Design the strip that a conveyor belt slides on, and that keeps pallets on course. It lies on an aluminium rail whose top is 4 mm below the belt's top face. The rail has a 31 mm wide mouth between lips 2 mm thick.

The belt is 25 mm wide and 2.2 mm thick. Pallets lie on it and reach 15 mm past its centre line on one side; allow 0.6 mm of play there. On the other side they pass overhead. Some strips lie with the pallet's edge to the left, others to the right.

At each end sits a fixed end piece; the two are 1794.2 mm apart. Each has a slot on the centre line, 12.6 mm wide and 24.3 mm deep, at belt level. The rail has 3 mm pin holes 18 mm off centre on both sides, at 20.4 and 50.4 mm from one end piece.

The hall varies by 30 K. The belt must be carried without a break. It moves at up to 18 m/min, unlubricated. 1,000 pieces a year.

A dry sliding belt and a constant section suggest an extruded HDPE strip, sawn, routed at its ends and drilled.

Heat decides the length. HDPE grows about 0.000177 per kelvin more than aluminium, so 1781.8 mm gains 9.5 mm over 30 K. I pin one end and leave 12 mm free at the other. The bed runs on at both ends as a finger 12 mm wide and 24 mm long. With the full 12 mm open, it still lies 12 mm inside the end piece's slot and carries the belt.

The belt channel is 26 mm wide. The high side stands 15.6 mm from the centre and rises 5 mm above the belt. The low lip stays 1.2 mm below the belt's top, clear of the pallet.

Two legs go through the rail's mouth, and their barbs reach 1 mm under each lip, so the strip slides in from the end and cannot lift. Pin holes at both ends let the same strip lie either way round.

CAD program (FreeCAD, mm):

```python
"""Long guide."""

import math

import FreeCAD as App
import Part
from FreeCAD import Vector

PALLET_W = 240
PALLET_PLAY = 1.2
TRACK = PALLET_W - 30           # belt centres of one lane
LONG = 2125
BELT_W = 25
BELT_T = 2.2
HEAD_L = 144
LIP_TOP = -1.2
CHANNEL = BELT_W / 2 + 0.5
HIGH_IN = (PALLET_W + PALLET_PLAY - TRACK) / 2       # guides the pallet's side
RAIL_TOP = -4
RAIL_WALL = 2
GUIDE_END_L = 78
GUIDE_W = 41
GUIDE_TOP = 5
BED_BOTTOM, LEG_IN, LEG_OUT, BARB, LEG_BOTTOM = -4.8, 13.2, 15.3, 16.5, -8.4
GUIDE_WALL = 3
GUIDE_SEAM = 0.4                # an end piece grows so much each way with heat and damp
GUIDE_ROOM = 12                 # at a guide's free end; it grows 9.5 more than its rail over 30 K
ANCHOR_D = 3
ANCHOR_Y = 18
ANCHOR_AT = (20, 50)                                 # from each end of the guide, without its finger
FINGER_W = 12
FINGER_L = 24
FINGER_ROOT = 3
RETURN_L = 30
SIDES = (1, -1)


def rail_length(section):
    return section - HEAD_L - RETURN_L


def guide_length(section):
    """Without its fingers."""
    return rail_length(section) - 2 * GUIDE_END_L - 3 * GUIDE_SEAM - GUIDE_ROOM


def guide_holes(section):
    """At both ends, since the same guide lies either way round."""
    return [(side * (guide_length(section) / 2 - x), -ANCHOR_Y) for side in SIDES for x in ANCHOR_AT]


def guide_outline(half_w, high_side):
    """Bed, low lip and two barbed legs that hook under the rail's lips; high_side runs from the foot's edge to the top."""
    under_lip = RAIL_TOP - RAIL_WALL - 0.2
    leg = [(LEG_IN, BED_BOTTOM), (LEG_IN + 0.2, LEG_BOTTOM), (BARB - 0.6, LEG_BOTTOM), (BARB, under_lip - 0.8), (BARB, under_lip),
           (LEG_OUT, under_lip), (LEG_OUT, RAIL_TOP), (half_w, RAIL_TOP)]
    bed = [(HIGH_IN, LIP_TOP), (CHANNEL + 0.2, LIP_TOP), (CHANNEL, -BELT_T), (-CHANNEL, -BELT_T), (-CHANNEL - 0.2, LIP_TOP), (-half_w + 0.2, LIP_TOP)]
    return [*((-y, z) for y, z in reversed(leg)), *leg, *high_side, *bed]


GUIDE_OUTLINE = guide_outline(GUIDE_W / 2, [(GUIDE_W / 2, LIP_TOP - 0.8), (HIGH_IN + GUIDE_WALL, LIP_TOP + 1), (HIGH_IN + GUIDE_WALL, GUIDE_TOP - 0.5),
                                            (HIGH_IN + GUIDE_WALL - 0.5, GUIDE_TOP), (HIGH_IN + 0.5, GUIDE_TOP), (HIGH_IN, GUIDE_TOP - 0.5)])


def fingers(body, length, width):
    """A round finger at each end of a body of that length, blended into it."""
    end = body / 2
    half = width / 2
    root = half + FINGER_ROOT
    bend = FINGER_ROOT * (1 - math.sqrt(0.5))
    edges = []
    for side in SIDES:
        def at(x, y):
            return Vector(side * x, side * y, 0)

        edges += [
            Part.LineSegment(at(end, -CHANNEL), at(end, -root)).toShape(),
            Part.Arc(at(end, -root), at(end + bend, -half - bend), at(end + FINGER_ROOT, -half)).toShape(),
            Part.LineSegment(at(end + FINGER_ROOT, -half), at(end + length - half, -half)).toShape(),
            Part.Arc(at(end + length - half, -half), at(end + length, 0), at(end + length - half, half)).toShape(),
            Part.LineSegment(at(end + length - half, half), at(end + FINGER_ROOT, half)).toShape(),
            Part.Arc(at(end + FINGER_ROOT, half), at(end + bend, half + bend), at(end, root)).toShape(),
            Part.LineSegment(at(end, root), at(end, CHANNEL)).toShape(),
            Part.LineSegment(at(end, CHANNEL), at(-end, CHANNEL)).toShape(),
        ]
    return Part.Face(Part.Wire(edges))


section = LONG

length = guide_length(section)
points = [Vector(-length / 2, y, z) for y, z in GUIDE_OUTLINE]
piece = Part.Face(Part.makePolygon(points + points[:1])).extrude(Vector(length, 0, 0))

plan = fingers(length, FINGER_L, FINGER_W).translated(Vector(0, 0, BED_BOTTOM))
piece = piece.fuse(plan.extrude(Vector(0, 0, -BELT_T - BED_BOTTOM))).removeSplitter()

holes = [Part.makeCylinder(ANCHOR_D / 2, LIP_TOP - RAIL_TOP, Vector(x, y, RAIL_TOP)) for x, y in guide_holes(section)]
piece = piece.cut(Part.makeCompound(holes))

result = piece
Part.show(result)
```
